Job: one side of the track on which three small cargo containers roll into a drone's hold. Two face each other with outer faces 160 mm apart; 20 a year. Measure from mid-length, the floor's top and the outer face.

- Eleven rollers at 64 mm pitch, axis 8 mm up. Barrels are 10 mm across and end 2.4 mm inside the outer face; journals are 3.84 mm and end 1 mm outside it.
- Cross ties: M3 screws at ±293.3 and ±303.3, 6 mm up.
- Hold-down strips or lock bearings: M3 screws at ±79, ±122.5 and ±280.5, 22 mm up.
- The bearings sit on the top edge, 30 mm up.
- Floor screws, 2.9 mm, at ±160, 11 mm inboard.

In a 3 g gust each side carries 147 N. The hold stays dry.

An upright wall for the rollers and a foot for the floor screws make an angle section, so I saw it from 30 × 20 × 2 mm 6061-T6 stock and only drill it. Folding or milling would add work without adding anything useful.

Strength is no issue. With 147 N spread over 670 mm and 175 mm overhanging the floor screws, bending is about 8 MPa.

- The foot points inward under the rollers. At 2 mm thick it leaves 1 mm below the barrels.
- Roller holes are 4 mm: the journals turn in the wall with 0.16 mm play, without bearings.
- Screw holes are 3.4 mm.
- All holes are symmetrical about mid-length, so the same rail turned round serves the other side.
- The length of 670 mm leaves 15 mm beyond the last roller axis.

The part in build123d (millimetres):

```python
"""Roller rail. An angle along x; its foot points to +y."""

from build123d import *

HOLD_Y, RAIL_L, RAIL_X, RAIL_W, RAIL_H, RAIL_T, RAIL_SCREW = -80, 670, 80, 20, 30, 2, 160
ROLLERS = 11
ROLLER_PITCH = 64
ROLLER_PIN = 4
ROLLER_Z = 8
CONTAINERS, CONTAINER_PITCH, CARGO_Y = 3, 201.5, -93.5
CONTAINER = (153.4, 156.2, 200.7, 162.6)
TIE_W = 20
TIE_T = 8
END_STOP_D = 10
STRIP_Z = 22
LOCK_T = 6
LOCK_GAP = 0.4
LOCK_BLOCK = 16
CUT = Mode.SUBTRACT
RAIL_SCREW_X = RAIL_X - RAIL_W / 2 - 1
ROLLER_YS = [(k - (ROLLERS - 1) / 2) * ROLLER_PITCH for k in range(ROLLERS)]
CONTAINER_YS = [CARGO_Y + (k - (CONTAINERS - 1) / 2) * CONTAINER_PITCH for k in range(CONTAINERS)]
TIE_Z = RAIL_T + TIE_T / 2
TIE_SCREWS = (-TIE_W / 4, TIE_W / 4)
TIE_Y = HOLD_Y - CONTAINER_YS[0] + (CONTAINER[1] + END_STOP_D) / 2 + 0.2
LOCK_YS = [y + CONTAINER[1] / 2 + LOCK_GAP + LOCK_T / 2 for y in CONTAINER_YS]
LOCK_BLOCK_YS = [y + (LOCK_T + LOCK_BLOCK) / 2 for y in LOCK_YS]
STRIP_SCREWS = [way * (y - HOLD_Y) for way in (-1, 1) for y in LOCK_BLOCK_YS]

with BuildPart() as part:
    with BuildSketch(Plane.YZ):
        Rectangle(RAIL_W, RAIL_T, align=Align.MIN)
        Rectangle(RAIL_T, RAIL_H, align=Align.MIN)
    extrude(amount=RAIL_L / 2, both=True)
    with BuildSketch(Plane.XZ):
        with Locations(*[(y, ROLLER_Z) for y in ROLLER_YS]):
            Circle(ROLLER_PIN / 2)
        with Locations(*[(way * TIE_Y + y, TIE_Z) for way in (1, -1) for y in TIE_SCREWS], *[(y, STRIP_Z) for y in STRIP_SCREWS]):
            Circle(3.4 / 2)
    extrude(amount=-RAIL_T, mode=CUT)
    with Locations(*[(way * RAIL_SCREW, RAIL_X - RAIL_SCREW_X) for way in (1, -1)]):
        Hole(3.4 / 2)

result = part.part
```
